A gripper's jaw plate is steadied by this rod, which slides in a fixed bush with a 6 mm bore, 10 mm long. Measured from the plate's inner face, where the rod butts, the bush begins 10.1 mm away with the jaws closed and 15.1 mm away when open. It sits in the outer end of a wall 20 mm thick, and the rod must not come out at the far side. The plate is 8 mm thick and has a 3.6 mm hole for an M3 screw from outside. While a part is clamped, with the jaws about 0.7 mm short of closed, the bush pushes sideways on the rod with up to 155 N. Two million cycles a year, dry and indoors; 600 rods a year.

The bush wants a hard, smooth partner, so the rod is cut from hardened shaft steel and ground to 5.95 mm, a free running fit in 6 mm.

Its length follows from the two ends of travel. Open, it must reach 25.1 mm to fill the bush. Closed, anything over 30.1 mm would come out of the wall. A 30 mm rod would leave only 0.1 mm, less than the ±0.2 mm of an ordinary cut, so a long one would come out. The rod is therefore 29 mm long, which leaves 1.1 mm and still reaches 3.9 mm past the bush when open.

One end is faced square and tapped M3, 6 mm deep. Two flats, 5 mm across, let a spanner hold the rod while the screw is tightened. They end 10.4 mm from the plate, so even with the jaws closed they only reach the bush's mouth.

With the load at the middle of the bush, the bending stress at the flats, round the tapped hole, is about 155 N × 13.4 mm / 17 mm³ = 122 MPa, which is easy for this steel. The screwed joint is the weaker place, at 2.4 N·m, and needs a test.

The model, in CadQuery:

```python
"""Guide rod. z = 0 is the tapped end, which bears on the jaw plate; the rod runs down from there."""

import math
import cadquery as cq

M3 = (3, 2.5)  # ISO metric coarse: diameter and tap drill
DRILL_POINT = 140
MOUTH = 0.3  # chamfer on the rod's ends, and a hole's lead-in where no other is given
GUIDE_ROD_D, GUIDE_ROD_L = 5.95, 29
GUIDE_ROD_TAP = (M3, 6, 7.5)  # a blind thread: its depth, and the depth of the full drill
FLATS_AF, FLATS_AT, FLATS_L = 5, 2.4, 8
SIDES = (1, -1)


def point_length(d):
    return d / 2 / math.tan(math.radians(DRILL_POINT / 2))


def tapped_hole(tap, mouth=MOUTH):
    """The space of a tapped hole down from z = 0, with its lead-in and the drill's point."""
    (d, core), deep, drilled = tap
    return (
        cq.Workplane("XZ")
        .polyline([
            (0, 0),
            (d / 2 + mouth, 0),
            (d / 2, -mouth),
            (d / 2, -deep),
            (core / 2, -deep),
            (core / 2, -drilled),
            (0, -drilled - point_length(core)),
        ])
        .close()
        .revolve(360, (0, 0), (0, 1))
    )


flats = (
    cq.Workplane("XY", origin=(0, 0, -FLATS_AT))
    .pushPoints([(0, side * (FLATS_AF + GUIDE_ROD_D) / 2) for side in SIDES])
    .rect(GUIDE_ROD_D, GUIDE_ROD_D)
    .extrude(-FLATS_L)
)

rod = (
    cq.Workplane("XY")
    .circle(GUIDE_ROD_D / 2)
    .extrude(-GUIDE_ROD_L)
    .edges("%CIRCLE")
    .chamfer(MOUTH)
    .cut(flats)
    .cut(tapped_hole(GUIDE_ROD_TAP, 0.2))
)

result = rod
```
